A driven wheel of a robotic mower is moulded in polypropylene, and plastic alone would work loose on the shaft. Design the core that it is moulded round.

Measure outward from the shaft's shoulder. The shaft is 12 across, with two flats 8 apart that run from the shoulder to its end at 20. The end has an M5 thread, and a washer, 22 across and 2 thick, goes under the screw, which is set with thread lock. Peak torque is 5 N m either way, with constant reversing. The plastic round the core is 30 across, so leave it a fair wall. The wheel must not creep along the core, and the screw must stay tight for years outdoors. Two per mower, 120,000 a year.

The screw has to clamp metal to metal. The hub is therefore 21 long, 1 more than the shaft, so the washer presses it against the shoulder and the plastic carries no preload.

The bore copies the shaft's flats with 0.1 play. If a reversal overcomes the clamp's friction, the hub rocks by that play, and the thread lock keeps the screw from working loose. Outside, an 18 long hexagon, 22 across flats with 1.5 corners, drives the wheel. At 5 N m each side carries about 228 N on 99 mm², or 2.3 MPa on average and 4.6 near the corners, which polypropylene can stand. The plastic is still 2.5 thick over the corners.

The last 3 mm step down to a 16 mm spigot. Plastic fills the step and cannot slide inward, and the washer overlaps it and stops it sliding outward.

At 120,000 a year this is a pressed and sintered part: two levels, one through bore and nothing crosswise, so it comes finished from the die. Zinc plating keeps rust off once the pores have been sealed with resin; open pores would trap the plating bath and rust from within.

CAD program (CadQuery, mm):

```python
"""Wheel hub. z runs outward, and the shaft's shoulder is at z = 14. The wheel is moulded round it. Its hexagon drives the wheel; the screw clamps it against the shaft's shoulder, so that the plastic carries no preload."""

import math
import cadquery as cq

WALL = 3
WHEEL_HUB = (14, 35)                                    # along the wheel from its inner face
HUB_HEX = 22
HUB_SPIGOT = 16
HUB_PLAY = 0.1
SHAFT_D = 12
SHAFT_FLATS = 8


def double_d(d, flats, z0, z1):
    plane = cq.Workplane("XY", origin=(0, 0, z0))
    return plane.circle(d / 2).extrude(z1 - z0).intersect(
        cq.Workplane("XY", origin=(0, 0, z0)).rect(2 * d, flats).extrude(z1 - z0)
    )


def hub_blank():
    foot, top = WHEEL_HUB
    spigot = cq.Workplane("XY", origin=(0, 0, top - WALL)).circle(HUB_SPIGOT / 2).extrude(WALL)
    return (
        cq.Workplane("XY", origin=(0, 0, foot))
        .polygon(6, 2 * HUB_HEX / math.sqrt(3))
        .extrude(top - WALL - foot)
        .edges("|Z")
        .fillet(1.5)
        .union(spigot)
    )


foot, top = WHEEL_HUB
hub = hub_blank().cut(double_d(SHAFT_D + HUB_PLAY, SHAFT_FLATS + HUB_PLAY, foot - 1, top + 1))

result = hub
```
